A small tracked robot has a sealed box hull. At its front end, something must tie the two side plates together and back the edges of the deck and the nose sheet.

- The side plates are 10 mm thick, with 230 mm between their inner faces. Each offers one M4 countersunk screw, 20 mm long, 8 mm behind the nose sheet's inner face and 8 mm below the plates' top edge.
- The 2 mm nose sheet lies on the front, with two M4 x 10 screws 30 mm either side of the middle, 8 mm below the top edge.
- The deck sits on top through 1 mm bosses, with two M4 x 12 screws 55 mm either side of the middle, 8 mm behind the front. The deck is 3 mm thick. Its foam gasket needs a flat seat 16 mm wide.
- Worst load: 250 N of payload at mid-span.
- Outdoor use, hosed down. 40 a year.

The gasket asks for a 16 mm flat and the screws come from three directions, so a plain square bar does the whole job. It is 16 x 16 x 230 mm, in aluminium 6061-T6.

With 250 N at mid-span and the ends taken as free, the moment is 250 × 230/4 = 14.4 Nm. The section modulus is 16³/6 = 683 mm³, which gives 21 MPa. The size therefore comes from the gasket and the threads, not from strength.

All six M4 holes are blind, so water can't pass through the bar. Those in the ends are threaded 11 mm deep, those in front and top 9 mm. The front pair at 30 mm and the top pair at 55 mm don't meet.

Milling the ends gives the length that sets the hull's width. A jig then places the holes, and no other shaping is needed.

CAD program (build123d, mm):

```python
"""Nose bar, drawn where it lies in the robot: x points forward, y to the left, z up.
Its front face, on the nose sheet, is at x = 302, its top, level with the side plates' top edge, at z = 166, and its middle at y = 0."""

from collections import namedtuple
from build123d import *

HULL_Y = 125
SIDE_T = 10
FLOOR_Z = 35
SIDE_TOP = 166
DECK_Z = 170
BELLY_T = 2
INSIDE_Y, EDGE_Y = HULL_Y - SIDE_T, HULL_Y - SIDE_T / 2
TAIL_X = -185
NOSE_X = 302
BAR = 16
FLOOR_BARS = [-164, -18, 108]
COARSE = {3: 0.5, 4: 0.7, 5: 0.8, 6: 1.0}
BUTTON = "ISO7380"
SUNK = "ISO10642"
FROM_TOP = (Align.CENTER, Align.CENTER, Align.MAX)
ABOUT = Rot(0, 180, 0)
HERE = Location()


def rightward(x, z, y=0):
    """A frame whose z points to the robot's right and whose y points up."""
    return Pos(x, y, z) * Rot(90, 0, 0)


def leftward(x, z, y=0):
    return rightward(x, z, y) * ABOUT


def forward(x, y, z):
    return Pos(x, y, z) * Rot(0, 90, 0)


def on_top(z, points):
    return [Pos(x, y, z) for x, y in points]


def on_right(y, points):
    return [rightward(x, z, y) for x, z in points]


def on_left(y, points):
    return [leftward(x, z, y) for x, z in points]


def on_both(y, points):
    return on_right(-y, points) + on_left(y, points)


def pairs(xs, y):
    return [(x, side * y) for x in xs for side in (-1, 1)]


Screws = namedtuple("Screws", "kind d length places")
SIDE_SCREWS = Screws(SUNK, 4, 20, on_both(HULL_Y, [(TAIL_X + SIDE_T / 2, z) for z in (62, 100, 138)] + [(x, FLOOR_Z + BAR / 2) for x in FLOOR_BARS] + [(NOSE_X - BAR / 2, SIDE_TOP - BAR / 2)]))
NOSE_SCREWS = Screws(BUTTON, 4, 10, [forward(NOSE_X + BELLY_T, y, z) for z, y in pairs((85, 130), EDGE_Y) + pairs([SIDE_TOP - BAR / 2], 30)])
DECK_SCREWS = Screws(SUNK, 4, 12, on_top(DECK_Z, pairs((-165, -105, 25, 115, 205, 272), EDGE_Y) + pairs([TAIL_X + SIDE_T / 2], 32) + pairs([NOSE_X - BAR / 2], 55)))


def bore(places, d, depth):
    """Holes from each place down its z."""
    with Locations(*places):
        Cylinder(d / 2, depth, align=FROM_TOP, mode=Mode.SUBTRACT)


def seen_from(origin, screws, frames):
    return [origin.inverse() * frame * place for frame in frames for place in screws.places]


def tapped(places, d, depth, pitch=None):
    """Blind threads, with the tap drill's run-out below them."""
    pitch = pitch or COARSE[d]
    bore(places, d, depth)
    bore(places, d - pitch, depth + 2 * pitch)


def thread(screws, origin=HERE, frames=(HERE,), through=0):
    """The threads that the screws go into: blind, or on through the wall for a further length."""
    places = seen_from(origin, screws, frames)
    if through:
        bore(places, screws.d, screws.length + through)
    else:
        tapped(places, screws.d, screws.length + 1.5 * COARSE[screws.d] + 0.2)


def block(x0, x1, y0, y1, z0, z1, mode=Mode.ADD):
    with Locations(((x0 + x1) / 2, (y0 + y1) / 2, (z0 + z1) / 2)):
        Box(abs(x1 - x0), abs(y1 - y0), abs(z1 - z0), mode=mode)


with BuildPart() as piece:
    block(NOSE_X - BAR, NOSE_X, -INSIDE_Y, INSIDE_Y, SIDE_TOP - BAR, SIDE_TOP)
    for screws in (SIDE_SCREWS, NOSE_SCREWS, DECK_SCREWS):
        thread(screws)

result = piece.part
```
